- Top cover of a cleaning robot, with its controls and the opening to its tanks.
- Datum: the body's middle, y forward; heights above the floor. Millimetres.
- Ring below: top at 656, outline 476 × 531.
- Four posts, M4, tops at 704: (±172, -150), (±172, 30).
- Drip tray: inside x ±188, y -212 to 60; rim at 701. Spills must fall into it.
- Reached through the opening: tank cover 296 × 100 at (0, -155.5), which lifts out, and filler cap 82 across at (0, 10.5).
- Lid: 372 wide, y -218 to 62, 4 thick, on hinges 5 high; M4 at x = ±92.5 and ±117.5, y = 74.5. It should lie nearly flush.
- Controls: screen 132 × 76 at (0, 146); stop button, hole 22.3, at (0, 212); button 19 at (110, 146); sounder 22 at (110, 200).
- Rear camera pane: 62 × 32, 691 high, tilted up about 30°.
- Hands press with 100 N. 200 a year.

The cap is a broad, shallow shell with a sunken area, which suits vacuum-formed ABS at 200 a year. The wall is 3 mm, and every face leans or flares so that it leaves the tool.

From the ring a rim rises 16 mm, almost upright. Above it the sides slope in by 25.5 mm over 43 mm, which is 31° from upright. The camera's pane sits in that slope at the rear and needs no bracket to tilt it.

The lid lies in a well 8 mm deep: 5 mm of hinge and 4 mm of lid leave it 1 mm proud. The well's floor rests on the four posts, which carry the push of a hand on the lid. The controls lie ahead of them, where the 3 mm top spans 145 mm from the well to the front slope. Reckoned by itself, as a plate resting on its edges, it bears 100 N on the power button with about 21 MPa, half of what ABS stands, but gives by some 7 mm. So a rib of the same sheet, 3 thick and 12 high, is cemented under it at x = 89, between screen and power button, from the well to the front slope. With 30 mm of the top as its flange it has a second moment of area of 1950 mm⁴: all 100 N at mid-span bend it by 100 × 145³ / (48 × 2200 × 1950) = 1.5 mm, with about 21 MPa at its lower edge. The top between rib and button adds about as much, so the button gives by some 3 mm. The opening in the well's floor, 318 mm wide and from y = -210 to 57, stays inside the drip tray, so what runs off its edge is caught. The four hinge holes, though, lie 14.5 mm ahead of the tray, and water standing in the well would seep through them, past the tray. So the hinges are bedded in neutral-cure silicone, which doesn't attack ABS: a ring of it round each hole, and more under each screw's head, as water can also follow the shank down. A hinge that is changed later is bedded afresh.

The holes for screen, buttons and sounder are routed from above in one set-up, and the pane's hole square to the slope.

The model, in build123d:

```python
"""Cap."""

import functools
import math
from build123d import *

WIDTH, LENGTH, HEIGHT = 540, 595, 715
WALL = 3
SIDE_CROWN, END_CROWN, CORNER = 6, 12, 92
FOOT, SHOULDER = 177.5, 622  # foot of the body's sides, foot of the ring below the cap
LEAN, TUCK = 20, 9  # the body's sides lean in evenly, and tuck in further at the ring's foot
BAND_TOP = 656
CAP_ROWS = [(BAND_TOP, 31.5), (672, 32.5), (HEIGHT, 58)]
WINDOW_W = 62
WINDOW_H = 32
WINDOW_R = 6
WINDOW_Z = 691
LID_W = 372
LID_REAR = -218
HINGE_Y = 62
LID_R = 40
HINGE_X = 105
WELL_DEEP, GUTTER, WELL_OPEN = 8, 24, (318, -210, 57)
SCREEN_Y = 146
SCREEN = (132, 76, 18)
STOP_Y = 212
BUTTON_X = 110
SOUNDER_Y = 200
SOUNDER_D = 22
POST_X = 172
POST_YS = (-150, 30)
TOP_RIB = (89, 3, 12)  # x, thickness, height; between screen and power button
SIDES = (-1, 1)


def pillow(z, half_w, half_l, side_crown, end_crown, corner):
    """A level outline with four crowned sides and round corners."""
    x, y = half_w - side_crown, half_l - end_crown
    with BuildSketch(Plane.XY.offset(z)) as outline:
        with BuildLine():
            for k in SIDES:
                ThreePointArc((k * x, -k * y), (k * half_w, 0), (k * x, k * y))
                ThreePointArc((k * x, k * y), (0, k * half_l), (-k * x, k * y))
        make_face()
        fillet(outline.vertices(), corner)
    return outline.sketch


def plan(z, back, wall=0.0):
    """The body's outline at a height, set back from that of its foot."""
    return pillow(z, WIDTH / 2 - back - wall, LENGTH / 2 - back - wall, SIDE_CROWN, END_CROWN, CORNER - 0.4 * back - wall)


def pane(plane, at, w, h, r):
    with BuildSketch(plane) as outline:
        with Locations(at):
            RectangleRounded(w, h, r)
    return outline.sketch


def set_back(z):
    t = (z - FOOT) / (SHOULDER - FOOT)
    return LEAN * t + TUCK * max(t, 0) ** 8


def on_skin(turn, u, z, depth=0.0, back=None):
    """A level place on the rear (turn 0), right (90), front (180) or left (270) face, u from its middle; its y points inward."""
    back = (set_back(z) if back is None else back) + depth
    reach, half, crown = (LENGTH / 2, WIDTH / 2 - SIDE_CROWN, END_CROWN) if turn % 180 == 0 else (WIDTH / 2, LENGTH / 2 - END_CROWN, SIDE_CROWN)
    radius = ((half - back) ** 2 + crown**2) / (2 * crown)
    angle = math.asin(u / radius)
    return Rot(0, 0, turn) * Location((u, back - reach + radius * (1 - math.cos(angle)), z), (0, 0, math.degrees(angle)))


CAP_SLOPE = math.degrees(math.atan2(CAP_ROWS[2][1] - CAP_ROWS[1][1], CAP_ROWS[2][0] - CAP_ROWS[1][0]))
CAP_FACE = on_skin(0, 0, WINDOW_Z, back=CAP_ROWS[1][1] + (WINDOW_Z - CAP_ROWS[1][0]) * math.tan(math.radians(CAP_SLOPE))) * Rot(90 - CAP_SLOPE, 0, 0)
POSTS = [(k * POST_X, y) for y in POST_YS for k in SIDES]
WELL_Z = HEIGHT - WELL_DEEP
HINGE_HOLE = 12.5
HINGE_SCREWS = [k * HINGE_X + i * HINGE_HOLE for k in SIDES for i in SIDES]


@functools.cache
def cap_form(wall):
    (low, low_back), (knee, knee_back), (top, top_back) = CAP_ROWS
    slope, mitre = math.radians(CAP_SLOPE), wall * math.tan(math.pi / 8)
    rows = [plan(low - 25, low_back - 1.5, wall), plan(knee - 0.3 * wall, knee_back, wall), plan(top - wall, top_back, wall / math.cos(slope) - wall * math.tan(slope))]
    with BuildPart() as body:
        loft(rows, ruled=True)
        fillet(body.edges().group_by(Axis.Z)[2], 14 - wall)
        rear, front = LID_REAR + 3, HINGE_Y + GUTTER
        loft([pane(Plane.XY.offset(WELL_Z - wall + h), (0, (rear + front) / 2), LID_W - 6 + 2 * (h + mitre), front - rear + 2 * (h + mitre), LID_R - 3 + h + mitre) for h in (0, 12)], mode=Mode.SUBTRACT)
        fillet(body.faces().sort_by(Axis.Z)[-1].edges(), 6 - wall)
    return body.part


@functools.cache
def cap_holes():
    w, rear, front = WELL_OPEN
    with BuildSketch(Plane.XY.offset(WELL_Z - 6)) as holes:
        with Locations((0, (rear + front) / 2)):
            RectangleRounded(w, front - rear, 25)
        with Locations((0, SCREEN_Y)):
            RectangleRounded(SCREEN[0] + 1, SCREEN[1] + 1, 4)
        with Locations((0, STOP_Y)):
            Circle(22.3 / 2)  # 22 mm panel hole, IEC 60947-5-1
        with Locations((BUTTON_X, SCREEN_Y)):
            Circle(19.2 / 2)
        with Locations((BUTTON_X, SOUNDER_Y)):
            Circle(SOUNDER_D / 2 + 0.15)
        with Locations(POSTS + [(x, HINGE_Y + HINGE_HOLE) for x in HINGE_SCREWS]):
            Circle(2.25)  # the hinges' holes lie ahead of the drip tray, and are sealed with silicone
    return holes.sketch


def cap_window_hole():
    return pane(Plane(CAP_FACE), (0, 0), WINDOW_W + 0.5, WINDOW_H + 0.5, WINDOW_R + 0.25)


def cap_hollow():
    """The room inside the cap, less the rib that is cemented under its top after forming."""
    x, thick, high = TOP_RIB
    with BuildPart() as hollow:
        add(cap_form(WALL))
        with Locations((x, HINGE_Y + GUTTER, HEIGHT - WALL - high)):
            Box(thick, LENGTH / 2, high + WALL, align=(Align.CENTER, Align.MIN, Align.MIN), mode=Mode.SUBTRACT)
    return hollow.part


with BuildPart() as cap:
    add(cap_form(0))
    add(cap_hollow(), mode=Mode.SUBTRACT)
    split(bisect_by=Plane.XY.offset(BAND_TOP))
    extrude(cap_holes(), 20, mode=Mode.SUBTRACT)
    extrude(cap_window_hole(), 6, both=True, mode=Mode.SUBTRACT)

result = cap.part
```
